Under each of six legs that carry an overhead carriage track, we need a plate that spreads the load to adjustable feet. That makes 120 a year.

The leg is an 80 x 80 mm tube, standing on the middle of the plate. Below are four bought levelling feet with M20 studs and round bases 100 mm across, each with an M12 floor anchor 36 mm from its stud. They set the plate's underside about 95 mm above the floor and are locked by nuts, 30 mm across flats, from above. You choose where they stand.

The carriage can put 5 kN on one leg. When it brakes, the leg also brings a tipping moment of up to 660 N m to the plate. The hall floor may be 8 mm out of level.

Tipping decides the spread. With feet on a 140 mm square, 660 N m adds 2.4 kN to each foot of the loaded pair; with a quarter of 5 kN that makes 3.6 kN. The other pair is pulled up: 2.36 kN less 1.25 kN leaves 1.1 kN on each foot, and nearly the full 2.4 kN when the carriage's weight is on other legs. So all four floor anchors must be set before the carriage runs. At 140 mm the 100 mm bases stand 40 mm apart, and a spanner fits between nut and tube.

The plate is 200 x 200 mm with 20 mm corners, cut from 25.4 mm S235. The studs screw into it, so it must be thick enough for thread: ten turns of M20. Bending is then no concern. Two feet at 3.6 kN, 30 mm outside the tube's face, give 216 N m, or 10 MPa across the full width.

The four holes are tapped. The plate is tumbled, welded to the leg and painted.

The part in build123d (millimetres):

```python
"""Runway foot plate."""

from collections import namedtuple
from build123d import *

Section = namedtuple("Section", "w h wall corner", defaults=(0, 0))  # lying: wide by high; standing: along x by along y
PLATE_25 = 25.4
UP = (0, 0, 1)
AHEAD = (1, 0, 0)
FAR = (0, 1, 0)
SIDES = (-1, 1)
RUNWAY_FOOT, RUNWAY_FEET = Section(200, 200, 0, 20), 140


def facing(point, way, x=None):
    """The place at a point whose z points that way."""
    return Plane(point, x_dir=x or (FAR if abs(way[0]) > 0.5 else AHEAD), z_dir=way).location


def square(pitch, across=None):
    return [(i * pitch / 2, j * (across or pitch) / 2) for i in SIDES for j in SIDES]


def plane_across(axis, at):
    """Sketch plane square to an axis; it reads (y, z), (x, z) or (x, y)."""
    return {"X": Plane.YZ.offset(at), "Y": Plane.XZ.offset(-at), "Z": Plane.XY.offset(at)}[axis]


def pull(sketch, axis, span, mode=Mode.ADD):
    extrude(sketch.sketch, amount=span[1] - span[0], dir={"X": AHEAD, "Y": FAR, "Z": UP}[axis], mode=mode)


def bar(section, axis, span, at=(0, 0), mode=Mode.ADD):
    """A length of flat bar or hollow section."""
    with BuildSketch(plane_across(axis, span[0])) as sketch:
        with Locations(at):
            Rectangle(section.w, section.h)
            if section.corner:
                fillet(sketch.vertices(), section.corner)
            if section.wall:
                RectangleRounded(section.w - 2 * section.wall, section.h - 2 * section.wall, section.corner - section.wall, mode=Mode.SUBTRACT)
    pull(sketch, axis, span, mode)


def rounds(points, way, d, length, mode=Mode.ADD):
    with Locations(*[facing(point, way) for point in points]):
        Cylinder(d / 2, length, align=(Align.CENTER, Align.CENTER, Align.MIN), mode=mode)


def holes(points, way, d, depth):
    rounds(points, way, d, depth, Mode.SUBTRACT)


section = RUNWAY_FOOT
feet = square(RUNWAY_FEET)

with BuildPart() as plate:
    bar(section, "Z", (0, PLATE_25))
    holes([(x, y, 0) for x, y in feet], UP, 20, PLATE_25)

result = plate.part
```
